Backbone of a car radio's mechanical tuner. Datum: x right from centre, y back from the front wall's front, z up from the shaft line.

- Front wall: rear face y 1, screws x ±50.5, z −16 and 8.
- Board: top z −18.4, screws x ±48.5, y 92.5.
- Rocker: axis y 47, z −12.5; journals 2.96 left, 4.93 right, outside x ±40.7; 90 N each.
- Carriage below the deck (top z 17.5): 3 mm rivets, at mid-travel x −11.5 (y 51.5), ±29 (y 44.2), travel 16.8, stopped at both ends.
- Pointer post: 2 mm, x 2.5, y 59.
- Slide tails 1.2 × 4 at y 69, z −12.5, x 1.2 ± 17.2n.
- Coils at y 69, z 2.5: ferrite sleeves 12 mm, x −28, −14, 0; formers 5.96 mm, x 14, 28.
- Cross plates 1.2 thick: y 10–25.5, underside z −5.5; y 71–88, underside z −12.5.
- Tuning shaft: 5.96 mm, x 65, y 70, floats 1.1 vertically.
- Right side: spring screw y 62, z −8; spring tongue 3 × 1.2, y 29.5, z −4.9; cable y 22, z 9.
- 50,000 yearly.

Everything here refers to one datum, so I fold it all from one piece: 1.2 mm galvanised DX51D from a progressive die. Deck, two sides and a rear panel form an open box, with ears for the front wall and tabs for the board.

Folding scatters hole positions, so the rocker's bearings, 3.03 and 5.00 mm, are reamed in line afterwards. At 90 N the smaller sees about 25 MPa.

One deck slot is 3.1 mm wide and guides the carriage; the other two are 3.4 mm, so they do not fight it. The slot ends stop the travel.

The ferrite sleeves sit in 12.3 mm holes in the panel itself. With the ferrite inside the hole, the steel does not act as a shorted turn round the cores. The slide slots leave only 0.1 mm upright, as that play becomes tuning error. The tuning shaft's tail lies in an upright slot, open at the top, which lets it float and drop in.

The model, in CadQuery:

```python
"""Tuner frame."""

from math import hypot, radians, sin
import cadquery as cq

SHAFT_X = 65
GROMMET_HOLE = 4
GROMMET_Y, GROMMET_Z = 22, 9  # where the trimmer's cable leaves the tuner's right side
CASE_H = 50
CASE_T = 1
FLOOR_Z = CASE_T - CASE_H / 2
PILOT = 2.3
FRONT_SCREW_X, FRONT_SCREW_Z = 50.5, (-16, 8)
KEY_PITCH = 17.2
KEY_Z = -12.5
KEY_Y = 38
STROKE = 9
KEY_X = [KEY_PITCH * i for i in range(-2, 3)]
T, PLAY = 1.2, 0.3  # sheet of the tuner, and its room in a slot
KEY_PLAY = 0.2, 0.1  # across and upright, in shaved slots
TAIL_H = 4
LUG_U = -27
PIN_D = 3
PIVOT_D = 3.1
SHANK_D = 2
TREADLE_Y = KEY_Y + STROKE
SWING = 22.5
ARM_R = 22
ARM_X = 39.5
REAMED_PLAY = 0.03
THROW = ARM_R * sin(radians(SWING))
FRAME_X, DECK_Z, DECK_Y, PANEL_Y = 43.5, 17.5, 12, 69
GUIDES = [(-11.5, 4.5), (-29, -2.8), (29, -2.8)]  # the first rivet also drives the pointer
COIL_X, COIL_Z = [14 * i for i in range(-2, 3)], 2.5  # AM aerial, amplifier, oscillator; FM amplifier, oscillator
FORMER_D = 6
COIL_L = 17
SLEEVE, SLEEVE_PLAY = (12, 8, COIL_L), 0.3  # ferrite round the AM coils, which then tune 3.3 : 1
POINTER_AT = (2.5, 59)
DECLUTCH_Y, DECLUTCH_W, DECLUTCH_Z = KEY_Y + LUG_U - 1, 15.5, KEY_Z + 7
COMB_Y = PANEL_Y + 2
COMB_W = 17
TONGUE_Y = 29.5
JOURNAL_BORE = 5
WORM_SPRING_AT = (62, -8)
TAIL_SLOT, TAIL_DROP = 10, 1.1  # the open slot in which the worm's tail floats, and how far it goes on below the axis
SHAFT_D = 5.96
BOARD_T = 1.6
BOARD_Z = FLOOR_Z + 4
TAB_W = 8
BOARD_TOP = BOARD_Z + BOARD_T
SIDE_TAB, REAR_TAB, FRAME_TAB = (72, 102.5), (-1, 105.5), (48.5, 92.5)
BOARD_SCREWS = [REAR_TAB, *[(s * x, y) for x, y in (SIDE_TAB, FRAME_TAB) for s in (-1, 1)]]


def folded(plane, line, t, width):
    """Sheet of thickness t bent square along its middle line (end, corner, end); the inside radius is t."""
    (x0, y0), (x1, y1), (x2, y2) = line
    m, n = hypot(x0 - x1, y0 - y1), hypot(x2 - x1, y2 - y1)

    def at(i, j):
        """The point i along the first leg and j along the second, from the corner."""
        return x1 + i * (x0 - x1) / m + j * (x2 - x1) / n, y1 + i * (y0 - y1) / m + j * (y2 - y1) / n

    h, r = t / 2, 1.5 * t
    return (
        plane.moveTo(*at(m, -h))
        .lineTo(*at(r, -h))
        .tangentArcPoint(at(-h, r), relative=False)
        .lineTo(*at(-h, n))
        .lineTo(*at(h, n))
        .lineTo(*at(h, r))
        .tangentArcPoint(at(r, h), relative=False)
        .lineTo(*at(m, h))
        .close()
        .extrude(width)
    )


x, z, y, ear, tab = FRAME_X - T / 2, DECK_Z - T / 2, PANEL_Y + T / 2, CASE_T + T / 2, BOARD_TOP + T / 2

frame = folded(cq.Workplane("YZ", origin=(-ARM_X, 0, 0)), [(TREADLE_Y, z), (y, z), (y, KEY_Z - 7)], T, 2 * ARM_X)
for s in (-1, 1):
    deck = cq.Workplane("XZ", origin=(0, DECK_Y, 0))
    frame = frame.union(folded(deck, [(s * x, 0), (s * x, z), (0, z)], T, DECK_Y - PANEL_Y + 2.4))
frame = frame.union(
    folded(cq.Workplane("XY", origin=(0, 0, -6)), [(x, TREADLE_Y), (x, y), (SHAFT_X + 6, y)], T, 13.5)
)  # bears the worm's tail
for s in (-1, 1):
    front = cq.Workplane("XY", origin=(0, 0, FLOOR_Z + 2))
    frame = frame.union(
        folded(front, [(s * x, DECK_Y), (s * x, ear), (s * (FRONT_SCREW_X + 4), ear)], T, FRONT_SCREW_Z[1] + 2 - FLOOR_Z)
    )
    rear = cq.Workplane("XZ", origin=(0, FRAME_TAB[1] + TAB_W / 2, 0))
    frame = frame.union(
        folded(rear, [(s * x, KEY_Z), (s * x, tab), (s * (FRAME_TAB[0] + TAB_W / 2), tab)], T, TAB_W)
    )

for side_x in (-FRAME_X, FRAME_X - T):
    side = cq.Workplane("YZ", origin=(side_x, 0, 0))
    frame = frame.union(
        side.moveTo(DECK_Y, FLOOR_Z + 0.5)
        .rect(PANEL_Y - 2.4 - DECK_Y, -FLOOR_Z - 0.5, centered=False)
        .extrude(T)
    ).union(
        side.moveTo(TREADLE_Y, KEY_Z - 2.8)
        .rect(FRAME_TAB[1] + TAB_W / 2 - TREADLE_Y, 7.3, centered=False)
        .extrude(T)
    )

for edge, width, level in ((COMB_Y, COMB_W, KEY_Z), (DECLUTCH_Y, DECLUTCH_W, DECLUTCH_Z)):
    frame = frame.cut(
        cq.Workplane("YZ")
        .moveTo(edge + width / 2, level + T / 2)
        .rect(width + PLAY, T + PLAY)
        .extrude(FRAME_X, both=True)
    )
frame = frame.cut(  # the treadle's two bearings are reamed in line
    cq.Workplane("YZ").moveTo(TREADLE_Y, KEY_Z).circle((PIN_D + REAMED_PLAY) / 2).extrude(FRAME_X, both=True)
)

for place, d in (((TREADLE_Y, KEY_Z), JOURNAL_BORE), (WORM_SPRING_AT, PILOT), ((GROMMET_Y, GROMMET_Z), GROMMET_HOLE)):
    frame = frame.cut(cq.Workplane("YZ").moveTo(*place).circle(d / 2).extrude(FRAME_X))
frame = frame.cut(
    cq.Workplane("YZ").moveTo(TONGUE_Y, DECLUTCH_Z + T / 2).rect(3 + 2 * PLAY, T + PLAY).extrude(FRAME_X)
)

panel = cq.Workplane("XZ", origin=(0, PANEL_Y, 0))
frame = (
    frame.cut(
        panel.pushPoints([(k + T, KEY_Z) for k in KEY_X])
        .rect(T + KEY_PLAY[0], TAIL_H + KEY_PLAY[1])
        .extrude(-T)
    )
    # the AM coils sit in it by their sleeves, so that the steel is no shorted turn round their cores
    .cut(panel.pushPoints([(c, COIL_Z) for c in COIL_X[:3]]).circle((SLEEVE[0] + SLEEVE_PLAY) / 2).extrude(-T))
    .cut(panel.pushPoints([(c, COIL_Z) for c in COIL_X[3:]]).circle(FORMER_D / 2 + 0.05).extrude(-T))
    .cut(
        panel.pushPoints([(SHAFT_X, TAIL_SLOT / 2 - TAIL_DROP)])
        .slot2D(TAIL_SLOT + SHAFT_D + 0.1, SHAFT_D + 0.1, 90)
        .extrude(-T)
    )
)

frame = frame.cut(
    cq.Workplane("XZ", origin=(0, CASE_T, 0))
    .pushPoints([(s * FRONT_SCREW_X, v) for s in (-1, 1) for v in FRONT_SCREW_Z])
    .circle(PILOT / 2)
    .extrude(-T)
)
frame = frame.cut(
    cq.Workplane("XY", origin=(0, 0, BOARD_TOP)).pushPoints(BOARD_SCREWS[3:]).circle(PILOT / 2).extrude(T)
)

# the narrow slot guides the carriage, and its ends are the band ends
top = cq.Workplane("XY", origin=(0, 0, DECK_Z))
for (u, v), width in zip(GUIDES, (PIVOT_D, PIVOT_D + PLAY, PIVOT_D + PLAY)):
    frame = frame.cut(top.pushPoints([(u, TREADLE_Y + v)]).slot2D(2 * THROW + width, width, 90).extrude(-T))
frame = frame.cut(top.pushPoints([POINTER_AT]).circle(SHANK_D / 2).extrude(-T))

result = frame
```
